The head of a glass lifter has a carriage that moves the pane sideways on two level rods. This part ties the carriage together. Heights are from the lower rod's axis.

- The rods are 303 mm apart. On each runs a sleeve 46 mm across and 196 mm long; the part lies against the front of both.
- Two level 12 mm plates on its front, centred at 117.5 and 210.5 mm, carry the pane's arm.
- A small cylinder pushes the carriage through two lugs, 83 mm to the right of centre, between -25 and +29 mm.
- The head's cheeks are 300 mm apart and the carriage travels 50 mm each way.
- With a 415 kg pane the arm bends the part with about 2.0 kN m, trying to tip its top forward.
- Everything joins it by welding. Weather and knocks. 150 a year.

All the neighbours weld to one plane, so a single flat plate does the job: 12 mm S355, zinc plated.

The arm's 2.0 kN m ends as a pair of forces at the rods, 2.0 / 0.303 = 6.6 kN each. The plate bends most at the lower arm plate, 117.5 mm above the lower rod: 0.78 kN m. There it is 168 mm wide, so its modulus is 168 × 12² / 6 = 4,030 mm³ and the stress about 190 MPa. That is a little over half of what S355 yields at.

At both ends it is 196 mm wide, as long as the sleeves, so each has a weld seat over its full length. With 100 mm of travel that leaves 2 mm to the cheek on each side. The wide lower end also backs the cylinder's lugs, which reach 97 mm from the centre. The plate runs from 32 mm below the lower rod to 20 mm above the upper one. Between, it narrows to 168 mm with rounded corners. It has no holes, so it goes from cutting straight to welding.

The lower of the cylinder's lugs sets the lower edge. It reaches 24.5 mm below the rod, so it would hang 0.5 mm over an edge at 24 mm and couldn't have a fillet weld along its underside. With the edge 32 mm below the rod there are 7.5 mm for the weld.

The part in FreeCAD (millimetres):

```python
"""Carriage plate: x runs to the right from the centre, y up, with the lower rod's axis at y = 42; the front is z = 0."""

import math

import FreeCAD as App
import Part
from FreeCAD import Vector

PLATE = 12
RODS = [(-108, 42), (-108, 345)]
SLEEVE_LENGTH = 196


def outline(*corners):
    """A face through rounded corners (x, y, radius)."""
    points = [Vector(x, y, 0) for x, y, radius in corners]
    arcs = []
    for i, (x, y, radius) in enumerate(corners):
        corner = points[i]
        back = (points[i - 1] - corner).normalize()
        ahead = (points[(i + 1) % len(points)] - corner).normalize()
        angle = back.getAngle(ahead) / 2
        reach = radius / math.tan(angle)
        middle = corner + (back + ahead).normalize() * (radius / math.sin(angle) - radius)
        arcs.append((corner + back * reach, middle, corner + ahead * reach))
    edges = []
    for i, (start, middle, end) in enumerate(arcs):
        edges.append(Part.LineSegment(arcs[i - 1][2], start).toShape())
        edges.append(Part.Arc(start, middle, end).toShape())
    return Part.Face(Part.Wire(edges))


def mirrored(half):
    """The corners of a whole outline from those of its right half."""
    return [*half, *[(-c[0], *c[1:]) for c in half[::-1]]]


half, low, top = SLEEVE_LENGTH / 2, RODS[0][1] - 32, RODS[1][1] + 20  # low leaves room for the weld under the cylinder's lower lug
plate = outline(*mirrored([(half, low, 4), (half, low + 68, 20), (half - 14, low + 108, 20), (half - 14, top - 100, 20), (half, top - 60, 20), (half, top, 4)])).extrude(Vector(0, 0, PLATE))

result = plate
Part.show(result)
```
